A small neodymium magnet, 5 across and 6 long, rides in the carriage of an air slide and trips a position switch. We need something to keep it in its hole for good.

The hole is blind, in the end face of an anodised aluminium block. Its first 3 mm are reamed to 5.4, with a 0.3 chamfer at the mouth; below that it is 5.1 and the magnet fills it. Only about 1 mm of aluminium surrounds the mouth, so don't burst it. Nothing may stand out of the end face, and the part must not disturb the magnet's field.

Hard stops slow the empty carriage at up to about 600 m/s², which on a 0.9 g magnet is 0.5 N. Temperature 5 to 60 °C. 2,000 a year, pushed in by hand press.

With 0.5 N to hold, a plug that grips by itself is enough, and it saves glue and a thread. Acetal is non-magnetic and soft enough to give way before the thin aluminium does.

The plug is solid and 2.8 long. One of 3 ends flush with the face at nominal sizes and leaves nothing for tolerance: magnets are commonly sold to ±0.1, and one of 6.1 makes such a plug stand 0.1 out of the face. At 2.8 it is pressed in until it rests on the magnet, about 0.2 below the face; a magnet of 6.1 takes half of that and leaves 0.1 for the hole's depth and the plug's own length. Two barbs of 5.5 are pressed into the 5.4 hole, a tenth tight. Each has a 0.5 land and then tapers to 5.0 toward the magnet. The taper leads the plug in. The step behind the inner barb finds nothing to catch on in a smooth reamed hole, so friction does the holding: if creep leaves only 5 MPa on the inner land's 8.5 mm², a friction of 0.2 still gives 8 N against the 0.5 N.

Its profile is turned on the end of a rod and parted off at the outer face. That suits 2,000 a year, where a mould for so small a piece would hardly pay.

The part in build123d (millimetres):

```python
"""Magnet retainer. A barbed plug; its outer face is z = 0."""

from build123d import *

RETAINER_D = 5.5
RETAINER_L = 2.8  # 0.2 less than its seat, for the tolerances of magnet, hole and plug
BARBS, BARB_ROOT_D, BARB_LAND = 2, 5, 0.5


def half_section(outline):
    """The sketch of a turned piece from (radius, z) corners."""
    with BuildSketch(Plane.XZ, mode=Mode.PRIVATE) as section:
        Polygon(*outline, align=None)
    return section.sketch


def barbs():
    """The retainer's flank as (radius, z) corners."""
    pitch = RETAINER_L / BARBS
    barb = [(RETAINER_D / 2, 0), (RETAINER_D / 2, BARB_LAND), (BARB_ROOT_D / 2, pitch)]
    return [(r, k * pitch + z) for k in range(BARBS) for r, z in barb]


with BuildPart() as retainer:
    revolve(half_section([(0, 0), *barbs(), (0, RETAINER_L)]), Axis.Z)

result = retainer.part
```
